- Shows the rating and the maker's data on the front of a line-tension tool.
- Place: a painted steel neck, 56 mm across, that stands upright on a horizontal barrel, 92 mm across. Heights are from the barrel's axis.
- The neck is straight up to 60 mm and widens above that.
- A weld bead with 5 mm legs runs round the neck's foot, where it meets the barrel.
- The neck may not be drilled.
- Rain, mud and rubbing gear; no load.
- Yearly need: 600.

With no drilling allowed, the plate is glued, so it has to lie close against the neck. Thin aluminium, 1050-H14 at 0.5 mm, rolls easily to the 28 mm radius and doesn't rust. It is laser-cut, which needs no tool at this volume, then rolled, painted and laser-engraved.

It is 14 mm high and sits from 44.5 to 58.5 mm, just under the place where the neck widens. It wraps 110 degrees, about 54 mm along the curve, so all of it can be seen from the front.

The barrel's crown rises toward the plate's ends, and the weld rises with it. A straight lower edge would lie on the bead there. The lower corners are therefore cut to a curve that is a 46 mm arc when the rolled plate is seen along the barrel, raised by the 5 mm leg and 0.5 mm of clearance. The flat blank is cut to the unrolled shape of this curve, which is no 46 mm arc. This takes about 4 mm off the height at each end and leaves the middle whole for the text.

A blank plate would show neither the rating nor the maker's data, and rubbing gear would wear print away. The text is therefore laser-engraved through the black paint and 0.1 mm deep into the aluminium, with the rolled plate turned under the beam. It has three lines of letters 3 mm high, 1 mm apart, which leaves 1.5 mm above and below them.

The rating, 100 kN, is the top line, and the model has it. The two lines under it are for the maker's data: the name, then the serial number, which keeps to the middle 30 mm, where the lower edge is straight. The number changes with each plate, so the model leaves these two lines free, and the laser engraves them from the maker's list in the same pass.

The model, in CadQuery:

```python
"""Nameplate. z runs up the neck's axis from the plate's lower edge, 44.5 mm above the barrel's axis; the front is 55 degrees round from x."""

import cadquery as cq

EDGE = 0.5  # clearance over the weld bead
WAIST_D = 92
WELD_LEG = 5  # the bead round the neck's foot, which is not drawn
NECK_D = 56
CUP_D = 73
PLATE_H, PLATE_T, PLATE_ANGLE, PLATE_AT = 14, 0.5, 110, 44.5
RATING_W, RATING_AT = 12.2, 9.5  # the top line; the two lines under it are for the maker's data, engraved from a list
ENGRAVED = 0.1  # depth in the aluminium

plate = (
    cq.Workplane("XZ")
    .moveTo(NECK_D / 2, 0)
    .rect(PLATE_T, PLATE_H, centered=False)
    .revolve(PLATE_ANGLE, (0, 0, 0), (0, 1, 0))
)
waist = (
    cq.Workplane("XZ", origin=(0, 0, WELD_LEG + EDGE - PLATE_AT))  # the lower corners clear the weld
    .circle(WAIST_D / 2)
    .extrude(CUP_D / 2, both=True)
    .rotate((0, 0, 0), (0, 0, 1), PLATE_ANGLE / 2)
)

rating = (  # 100 kN, in letters 3 mm high
    cq.Workplane("YZ")
    .center(-RATING_W / 2, RATING_AT)
    .polyline([(0.6, 0), (0.6, 2.5), (0, 2), (0, 2.5), (0.6, 3), (1, 3), (1, 0)])  # 1
    .close()
    .pushPoints([(2.6, 1.5), (5.2, 1.5)])  # 00
    .slot2D(3, 2, 90)
    .slot2D(2.2, 1.2, 90)
    .polyline([(7.8, 0), (7.8, 3), (8.2, 3), (8.2, 1.2), (9, 2), (9.55, 2), (8.7, 1.15),
               (9.6, 0), (9.1, 0), (8.42, 0.87), (8.2, 0.65), (8.2, 0)])  # k
    .close()
    .polyline([(10.2, 0), (10.2, 3), (10.7, 3), (11.8, 0.8), (11.8, 3), (12.2, 3),
               (12.2, 0), (11.7, 0), (10.6, 2.2), (10.6, 0)])  # N
    .close()
    .extrude(NECK_D)
    .rotate((0, 0, 0), (0, 0, 1), PLATE_ANGLE / 2)
    .cut(cq.Workplane("XY").circle(NECK_D / 2 + PLATE_T - ENGRAVED).extrude(PLATE_H))  # leaves the engraving's round floor
)

result = plate.cut(waist).cut(rating)
```
